This part carries a robot's horizontal arm on its travelling carriage. Datum: middle of the carriage plate's top; x along travel, y outward along the arm, z up.

- Plate: 310 x 200 mm, with 10 mm T-slots along x at y = ±20 and ±60 for M8 nuts; 10 mm centring rings at x = ±70, y = 0.
- Arm: its flat back, 145 mm high, lies at x = 37.5 with its middle at z = 122. Rings at y = 0 and 160. Its clamps need M6 threads at z = 41.5 and 202.5, y = -2, 38, 78, 118, 154 and 194, and bear up to 15 mm beyond the arm's edges.
- Keep clear: a motor behind, x below -45, z 81 to 163.
- Loads: 310 N m of overhang, some 770 in a hard stop of the vertical axis; 730 N m of yaw in an emergency stop.
- A cable chain must fix to it; two M5 earth points.
- Indoors. 300 a year.

Foot and upright have the same section all along y, so I extrude them as one hollow profile in 6063-T6, 295 mm long. At 300 a year that beats milling a block or squaring up a weldment. The foot and the arm's face are then milled, square to each other.

The foot is 190 x 15 mm and takes sixteen M8 screws, two rows on each side of the upright. At 10 kN each, a friction of 0.15 and a mean radius of 83 mm, they hold about 2,000 N m against 730. The overhang adds less than 1 kN to any of them.

The upright is 216 mm high, so the upper clamps bear fully. Its back slopes at 20 degrees to widen the base, and still clears the motor. Four hollows save weight and leave a 13 mm front wall for the lower M6 threads. From y = 85 the foot is cut back to 82 mm wide, since no screws lie beyond y = 60. T-slots in the top and back take the chain.

The model, in CadQuery:

```python
"""Bracket."""

import math
import cadquery as cq

Y_WIDTH = 145
PLATE_SLOTS_Y = (20, 60)
RINGS_X = 70  # centring rings
PITCH = {5: 0.8, 6: 1}
CLEAR = {8: 9}  # ISO 273, medium
DIE_R = 0.4  # corners of the extrusions
NOTCH_R = 5
RING_D, RING_SEAT = 10, 2.1  # centring ring
Y_RINGS_X = (45, 205)
EARTH_SCREW = (5, 8)  # diameter, length
EARTH_WASHER = (5.3, 10, 0.6)
BRACKET_ENDS, BRACKET_HEIGHT, BRACKET_FACE, BRACKET_TOP = (-85, 210), 216, 37.5, 30
FOOT, FOOT_END, FOOT_CUT = (190, 15), 85, 41
KNEE_Z, SLOPE = 140, 20
FOOT_SCREWS_X, FOOT_SCREW_D = (55.5, 85.5), 8
BRACKET_SLOT = (8, 2.5, 13, 7)  # opening, lip, width, depth
BRACKET_SLOTS_Z, BRACKET_SLOT_X = (169, 199), 20.5
BRACKET_VOIDS = [
    [(-28, 15), (24.5, 15), (24.5, 50), (-7, 72)],
    [(24.5, 58), (24.5, 130), (12.5, 126), (-4.5, 78.5)],
    [(24.5, 138), (24.5, 163), (14, 152)],
    [(24.5, 175), (24.5, 195), (13, 184)],
]
BRACKET_WALL = 13
Y_START, Y_RISE = -45, 122  # drive end and middle line of the Y frame
CLAMP_HOLE = 8
CLAMP_PITCH = 40
CLAMP_SCREW = (6, 16)  # diameter, length
CLAMP_GRIP = 5
Y_CLAMPS = {4: 103, 2: 219}  # holes: middle along the Y frame
UP, DOWN, AFT, RIGHT = (0, 0, 1), (0, 0, -1), (-1, 0, 0), (0, -1, 0)
SIDES = (1, -1)


def thread_depth(screw, grip):
    d, length = screw
    return math.ceil(2 * (length - grip + 1.5 * PITCH[d])) / 2


def core_d(d):
    return math.ceil(10 * (d - PITCH[d])) / 10


def drill(part, d, depth, way, points):
    """Cuts flat-bottomed holes that start at the points."""
    for point in points:
        part = part.cut(cq.Solid.makeCylinder(d / 2, depth, cq.Vector(*point), cq.Vector(*way)))
    return part


def tap(part, d, depth, way, points):
    """Cuts blind tapped holes, with the first drill going deeper than the thread."""
    part = drill(part, d, depth, way, points)
    return drill(part, core_d(d), depth + 2 * PITCH[d], way, points)


def both(*values):
    return sorted({side * value for value in values for side in SIDES})


def profile(points):
    """Extrudes an x-z outline over the bracket's whole length."""
    near, far = BRACKET_ENDS
    return cq.Workplane("XZ", origin=(0, near, 0)).polyline(points).close().extrude(near - far)


def clamp_holes_x(count):
    return [(k - (count - 1) / 2) * CLAMP_PITCH for k in range(count)]


def bracket_extrusion():
    (width, thick), back, face = FOOT, BRACKET_FACE - BRACKET_TOP, BRACKET_FACE
    toe = back - (KNEE_Z - thick) * math.tan(math.radians(SLOPE))
    body = profile([
        (-width / 2, 0), (width / 2, 0), (width / 2, thick), (face, thick),
        (face, BRACKET_HEIGHT), (back, BRACKET_HEIGHT), (back, KNEE_Z), (toe, thick), (-width / 2, thick),
    ])

    # T-slots in the top and the back
    opening, lip, slot_width, depth = BRACKET_SLOT
    half = [(slot_width / 2, -depth), (slot_width / 2, -lip), (opening / 2, -lip), (opening / 2, 1)]
    slot = half + [(-u, v) for u, v in reversed(half)]
    body = body.cut(profile([(BRACKET_SLOT_X + u, BRACKET_HEIGHT + v) for u, v in slot]))
    for z in BRACKET_SLOTS_Z:
        body = body.cut(profile([(back - v, z + u) for u, v in slot]))

    # All corners but those of the underside and the face's upper edge
    body = (
        body.edges("|Y")
        .filter(lambda e: e.Center().z > 1 and (e.Center().x < face - 1 or e.Center().z < thick + 1))
        .fillet(DIE_R)
    )

    for void in BRACKET_VOIDS:
        body = body.cut(profile(void).edges("|Y").fillet(1.5))
    return body


def make_bracket():
    far = BRACKET_ENDS[1]
    bracket = bracket_extrusion()

    # the foot is cut back beyond its screws
    for x in both(FOOT_CUT + FOOT[0] / 2):
        bracket = bracket.cut(
            cq.Workplane("XY", origin=(x, FOOT_END + far / 2, 0))
            .rect(FOOT[0], far)
            .extrude(FOOT[1] + 1)
            .edges("|Z")
            .fillet(2 * NOTCH_R)
        )

    # foot screws
    foot_points = [(x, y, 0) for x in both(*FOOT_SCREWS_X) for y in both(*PLATE_SLOTS_Y)]
    bracket = drill(bracket, CLEAR[FOOT_SCREW_D], FOOT[1], UP, foot_points)

    # upper and lower clamp screws
    along = [Y_START + middle + x for count, middle in Y_CLAMPS.items() for x in clamp_holes_x(count)]
    upper, lower = (
        [(BRACKET_FACE, y, Y_RISE + side * (Y_WIDTH / 2 + CLAMP_HOLE)) for y in along] for side in SIDES
    )
    bracket = tap(bracket, CLAMP_SCREW[0], thread_depth(CLAMP_SCREW, CLAMP_GRIP), AFT, upper)
    bracket = drill(bracket, CLAMP_SCREW[0], BRACKET_WALL, AFT, lower)

    # centring rings
    bracket = drill(bracket, RING_D, RING_SEAT, AFT, [(BRACKET_FACE, Y_START + x, Y_RISE) for x in Y_RINGS_X])
    bracket = drill(bracket, RING_D, RING_SEAT, UP, [(x, 0, 0) for x in both(RINGS_X)])

    # earth studs
    stud_depth = thread_depth(EARTH_SCREW, EARTH_WASHER[2])
    bracket = tap(bracket, EARTH_SCREW[0], stud_depth, DOWN, [(-sum(FOOT_SCREWS_X) / 2, -60, FOOT[1])])
    bracket = tap(bracket, EARTH_SCREW[0], stud_depth, RIGHT, [(BRACKET_FACE - BRACKET_WALL / 2, far, 25)])
    return bracket


result = make_bracket()
```
